Eight sliding blades seal the chambers of a slow hydraulic motor at 170 bar. Radii are from the motor's axis. Each blade moves in a 7 mm slot that ends in a 9 mm round hole, whose floor is at 21.5 mm, in a rotor 75.6 mm across and 39.96 mm long, and follows a steel track between 38 and 44 mm. Two springs, 4 mm across and 29 mm long when free, stand 11 mm to either side of the blade's middle and seat at 14 mm. A washer of 30 mm radius closes the slot's end, so the blade's back must never pass beyond it. The motor turns both ways and starts with cold oil. Each year 300 motors are built. That makes 2,400 blades a year.

The height follows from the two ends of travel. At 15 mm the middle of the back stands about 1.4 mm clear of the slot's floor when the blade is in, and 1.1 mm inside the washer's rim when it is out. Fully out, it projects about 6.3 mm, and 170 bar bends it to about 42 MPa.

Wear decides the material: O1 tool steel, milled from flat bar, hardened, then ground to 6.95 mm thick and 39.96 mm long.

A 3 mm groove along the tip leaves two rounded lips, so one seals in each direction of turning. Three 2.5 mm holes lead the oil between the lips to the back, which balances the blade and fills the room behind it as it moves out. Two pockets, 4.3 mm wide and 10 mm deep, take the springs and give them length to work in. The back edges are broken by 0.5 mm; left sharp, they would strike the round end of the slot.

The part in CadQuery (millimetres):

```python
"""Vane. Its two sealing lips point to +z and its length lies along x; z = 0 at its back, not on the motor's axis."""

from math import radians, tan
import cadquery as cq

EDGE = 0.5  # broken edges and lead-ins
RUN = 0.05  # play of oiled running fits
STATOR_H = 40
SIDE_PLAY = 0.02
ROTOR_H = STATOR_H - 2 * SIDE_PLAY
SLOT_W = 7
VANE_L = 15
LIP_R = 1
LIP_GROOVE_W = 3
LIP_GROOVE_DEPTH = 1.5
SPRING_HOLE_D = 4.3
SPRING_PITCH = 22
VANE_POCKET = 10
BALANCE_HOLE_D = 2.5  # three lead the oil between the lips behind the vane


def drilled(d, depth, point=140):
    """A drilled hole of that full depth, with the drill's point under it."""
    tip = d / 2 / tan(radians(point / 2))
    return (
        cq.Workplane("XZ")
        .polyline([(0, 0), (d / 2, 0), (d / 2, depth), (0, depth + tip)])
        .close()
        .revolve(360, (0, 0, 0), (0, 1, 0))
    )


thick = SLOT_W - RUN
vane = (
    cq.Workplane("XY")
    .box(ROTOR_H, thick, VANE_L, centered=(True, True, False))
    .edges("|X and >Z")
    .fillet(LIP_R)
    .edges("|X and <Z")
    .chamfer(EDGE)
)
vane = vane.cut(
    cq.Workplane("XY", origin=(0, 0, VANE_L))
    .rect(ROTOR_H, LIP_GROOVE_W)
    .extrude(-LIP_GROOVE_DEPTH)
)
for x in (-SPRING_PITCH / 2, SPRING_PITCH / 2):
    vane = vane.cut(drilled(SPRING_HOLE_D, VANE_POCKET).translate((x, 0, 0)))
vane = vane.cut(
    cq.Workplane("XY")
    .rarray(SPRING_PITCH / 2, 1, 3, 1)
    .circle(BALANCE_HOLE_D / 2)
    .extrude(VANE_L)
)

result = vane
```
